Across the grain, a rabbet plane tears the wood unless something slices the fibres ahead of the cutter's corner. We want a small knife for that, which can also be parked out of the way.

It sits in a recess in the plane's right face, centred 5.2 mm above the sole. The recess is 2.3 mm deep, with a round middle 8.3 mm across and four arms at quarter turns, each 4.3 mm wide and reaching 7.5 mm from the centre; the lower arm opens through the sole. An M3 countersunk screw to ISO 2009 (head 5.5 mm) goes into the body at the centre.

In use the knife should stand 0.5 to 1.5 mm below the sole, and when parked not at all. Nothing may stand proud of the right face, which slides along the work. It must stay sharp in hardwood. 3,000 a year, without press dies.

Three arms and one blank side answer both positions. With the blank side down, the 8 mm hub ends 1.2 mm above the sole; at any other quarter turn, a point 6.5 mm from the centre stands 1.3 mm below it. That gives three edges to wear out.

Each arm is 4 mm wide, so it has 0.15 mm of play a side, and the recess takes the turning force instead of the screw. The edges are swept at 45° and begin 5.1 mm out, so they are sharp all the way from the sole down. They are bevelled at 40° from behind, which puts the cutting line in the plane of the right face.

It is O1 tool steel, laser cut since there are no dies, countersunk while soft, then hardened and ground. At 2.3 mm thick it lies flush, and the countersink takes the screw's head 0.1 mm below the face, with 0.75 mm of steel left under it.

CAD program (CadQuery, mm):

```python
"""Spur. Three knife points; turned a quarter, one stands below the sole and slices the grain with its swept edge.

Drawn parked, with +Y up. The origin is its centre, 5.2 above the sole, on the recess's floor; +Z points out of the right face."""

from math import radians, sqrt, tan
import cadquery as cq

GRIND_STOCK = 0.15  # left for grinding on the spur's points
SPUR_R = 6.5
LOBE_W = 4
TIP_R = 1.5
HUB_R = 4
SPUR_T = 2.3
SPUR_BEVEL = 40
SPUR_SCREW_D = 3
SPUR_SCREW_K = 1.65
SPUR_HOLE = 3.4
SPUR_SCREW_SUNK = 0.1
SPUR_SINK = SPUR_SCREW_D + 2 * (SPUR_SCREW_K + SPUR_SCREW_SUNK)


def spur_blank():
    """The spur's blank, with grinding stock on its points."""
    reach = SPUR_R + GRIND_STOCK
    return (
        cq.Workplane("XY")
        .rect(4 * reach, LOBE_W)
        .extrude(SPUR_T)
        .union(cq.Workplane("XY").center(0, reach).rect(LOBE_W, 2 * reach).extrude(SPUR_T))
        .intersect(cq.Workplane("XY").circle(reach).extrude(SPUR_T))
        .union(cq.Workplane("XY").circle(HUB_R).extrude(SPUR_T))
        .edges("|Z")
        .filter(lambda e: abs(e.Center().y) > 1)
        .fillet(1)
    )


def spur_edge(inside=0):
    """The line that the spur's bevel follows, or one so far inside it: a square whose round corners are the points."""
    across = (SPUR_R - TIP_R) * sqrt(2) + 2 * (TIP_R - inside)
    return cq.Sketch().rect(across, across, angle=45).vertices().fillet(max(TIP_R - inside, 0.1)).reset()


slope = tan(radians(SPUR_BEVEL))
bevel = (
    cq.Workplane("XY")
    .placeSketch(
        *[
            spur_edge(inside).moved(cq.Location(cq.Vector(0, 0, SPUR_T - inside * slope)))
            for inside in (0, TIP_R - 0.1, SPUR_T / slope)
        ]
    )
    .loft(ruled=True)
)

result = (
    spur_blank()
    .intersect(bevel)
    .faces(">Z")
    .workplane(origin=(0, 0, SPUR_T))
    .cskHole(SPUR_HOLE, SPUR_SINK, 90)
)
```
